- Hangs a jug gripper from a robot's coupling. Ten a year.
- Datum: centre of the gripper, x to the rear.
- Coupling bushes: three, 41.98 mm outside, at (-129, 0), (134, -156) and (134, 156). Each has a flange 68 mm across with 46 mm flats, to lie under the plate, and four M6 threads on 32 x 48 mm. They stand 26 mm above their flanges and must end 6 mm proud.
- Ribs below: 22 mm wide at x = ±77, with M8 bolts at y = ±59 and ±193 and a 6 mm dowel at y = 0.
- Air block: 206 mm wide, against the rear edge at x = 160. On its front, below the plate, fittings reach 23 mm forward and a pressure switch 34 mm; they must be within a hand's reach from above. Its two brackets hang below, M5 screws at x = 139 and 153, y = ±112.
- Load: 123 kg hanging, with 0.6 g sideways.
- Every kilogram counts against the robot's payload.

Bushes that end 6 mm proud and stand 26 mm above their flanges fix the thickness at 20 mm. The plate is milled from 6061-T6 tooling plate, 410 x 318 mm, so all three 42 mm seats are bored in one set-up and match the robot's pins.

The outline follows the load: full width over the ribs, tapering to the single front bush. A notch 206 mm wide and 60 mm deep lets a hand reach the air fittings from above. Two windows, 110 mm wide, save 1.8 kg. Pockets over the ribs leave 6 mm, with solid metal round every bolt.

Allow 2 kN on the front bush, for the 1.2 kN of weight and the tilt at 0.6 g. It acts 52 mm ahead of the rib bolts, where the solid parts then see about 20 MPa.

M6 heads are sunk flush. One dowel hole and one slot locate the ribs without binding.

The part in FreeCAD (millimetres):

```python
"""Mounting plate."""

import math

import FreeCAD as App
import Part
from FreeCAD import Vector

PLATE_T = 20
PLATE_HALF = 205
PLATE_REAR = 160
PLATE_SHOULDER, PLATE_PEAK, PLATE_PEAK_HALF = -95, -158, 30
NOTCH_X, NOTCH_HALF, WINDOW_HALF, WINDOW_R = 100, 103, 55, 10
WINDOWS = ((-175, -73), (-31, 175))
PLATE_BOLT_Y = (-193, -59, 59, 193)
PLATE_DATUM = (-50, -191)
COUPLINGS = ((-129, 0), (134, -156), (134, 156))
COUPLING_D = 42
COUPLING_SCREWS = (32, 48)
RIB_X = 77
SLIP = 0.02
DOWEL_D = 6
DOWEL_HOLE = 9.5
DOWEL_SLOT = 2
RIM = 6
POCKET_R = 6.5
PLATE_POCKETS = ((61, 94, 73, 179), (61, 94, 10, 47))
HANGER_L = 28
HANGER_SCREW_Y = 112
UP = Vector(0, 0, 1)
DOWN = Vector(0, 0, -1)
SIDES = (-1, 1)
COARSE = {4: 0.7, 5: 0.8, 6: 1, 8: 1.25, 10: 1.5, 12: 1.75}
CLEAR = {4: 4.5, 5: 5.5, 6: 6.6, 8: 9, 10: 11}


def grid(width, height):
    return [(a * width / 2, b * height / 2) for a in SIDES for b in SIDES]


def outline(corners):
    """A closed outline through (u, v, corner radius)."""
    arcs = []
    for i, (u, v, r) in enumerate(corners):
        corner = Vector(u, v, 0)
        before = (Vector(*corners[i - 1][:2], 0) - corner).normalize()
        after = (Vector(*corners[(i + 1) % len(corners)][:2], 0) - corner).normalize()
        middle = (before + after).normalize()
        angle = before.getAngle(after) / 2
        reach = r / math.tan(angle)
        arcs.append((corner + before * reach, corner + middle * (r / math.sin(angle) - r), corner + after * reach))
    edges = []
    for i, arc in enumerate(arcs):
        edges.append(Part.LineSegment(arcs[i - 1][2], arc[0]).toShape())
        edges.append(Part.Arc(*arc).toShape())
    return Part.Face(Part.Wire(edges))


def drill(part, way, places, d, depth):
    """Holes sunk from places; way points out of the work, as a screw's does."""
    return part.cut([Part.makeCylinder(d / 2, depth, Vector(*p), way * -1) for p in places])


def sink(part, way, places, d, mouth):
    """A 90 degree cone from mouth down to d."""
    return part.cut([Part.makeCone(mouth / 2, d / 2, (mouth - d) / 2, Vector(*p), way * -1) for p in places])


def seat(part, way, places, d, depth, lead=0.5):
    part = drill(part, way, places, d, depth)
    return sink(part, way, places, d, d + 2 * lead)


def tap(part, way, places, d, depth):
    """A blind thread, with its core drilled three pitches on."""
    pitch = COARSE[d]
    part = drill(part, way, places, d, depth)
    return drill(part, way, places, round(d - pitch + 0.01, 1), depth + 3 * pitch)


def slot_outline(x, y, length, d):
    """A slot along x, with length between the centres of its ends."""
    a, r = length / 2, d / 2
    p1, p2 = Vector(x - a, y - r, 0), Vector(x + a, y - r, 0)
    p3, p4 = Vector(x + a, y + r, 0), Vector(x - a, y + r, 0)
    return Part.Face(Part.Wire([
        Part.LineSegment(p1, p2).toShape(),
        Part.Arc(p2, Vector(x + a + r, y, 0), p3).toShape(),
        Part.LineSegment(p3, p4).toShape(),
        Part.Arc(p4, Vector(x - a - r, y, 0), p1).toShape(),
    ]))


def dowel_pair(part, way, hole, slot):
    """A slip hole, and a slot that points to it: two dowels locate in them without binding."""
    part = seat(part, way, [hole], DOWEL_D + SLIP, DOWEL_HOLE, 0.3)
    return pocket(part, [slot_outline(*slot[:2], DOWEL_SLOT, DOWEL_D + SLIP)], DOWEL_HOLE)


def both_sides(spans):
    return sorted({span for near, far in spans for span in ((near, far), (-far, -near))})


def oblong(u0, u1, v0, v1, r=POCKET_R):
    return outline([(u0, v0, r), (u1, v0, r), (u1, v1, r), (u0, v1, r)])


def pocket(part, outlines, depth):
    """Sunk upward from the underside."""
    return part.cut([shape.extrude(Vector(0, 0, depth)) for shape in outlines])


def hanger_screw_x():
    return [PLATE_REAR - HANGER_L * k / 4 for k in (1, 3)]


half = [(NOTCH_X, NOTCH_HALF, WINDOW_R), (PLATE_REAR, NOTCH_HALF, 2), (PLATE_REAR, PLATE_HALF, 3), (PLATE_SHOULDER, PLATE_HALF, 5), (PLATE_PEAK, PLATE_PEAK_HALF, 40)]
plate = outline(half + [(x, -y, r) for x, y, r in reversed(half)]).extrude(Vector(0, 0, PLATE_T))
plate = pocket(plate, [oblong(-WINDOW_HALF, WINDOW_HALF, low, high, WINDOW_R) for low, high in WINDOWS], PLATE_T)
plate = pocket(plate, [oblong(*x, *y) for p in PLATE_POCKETS for x in both_sides([p[:2]]) for y in both_sides([p[2:]])], PLATE_T - RIM)
plate = dowel_pair(plate, DOWN, (RIB_X, 0, 0), (-RIB_X, 0, 0))
plate = drill(plate, UP, [(s * RIB_X, y, PLATE_T) for s in SIDES for y in PLATE_BOLT_Y], CLEAR[8], PLATE_T)
plate = drill(plate, UP, [(*PLATE_DATUM, PLATE_T)], 6, PLATE_T)
plate = seat(plate, DOWN, [(x, y, 0) for x, y in COUPLINGS], COUPLING_D, PLATE_T)
screws = [(x + u, y + v, PLATE_T) for x, y in COUPLINGS for u, v in grid(*COUPLING_SCREWS)]
plate = drill(plate, UP, screws, CLEAR[6], PLATE_T)
plate = drill(plate, UP, screws, 11, 6)
plate = tap(plate, DOWN, [(x, s * HANGER_SCREW_Y, 0) for x in hanger_screw_x() for s in SIDES], 5, 14)

result = plate.removeSplitter()
Part.show(result)
```
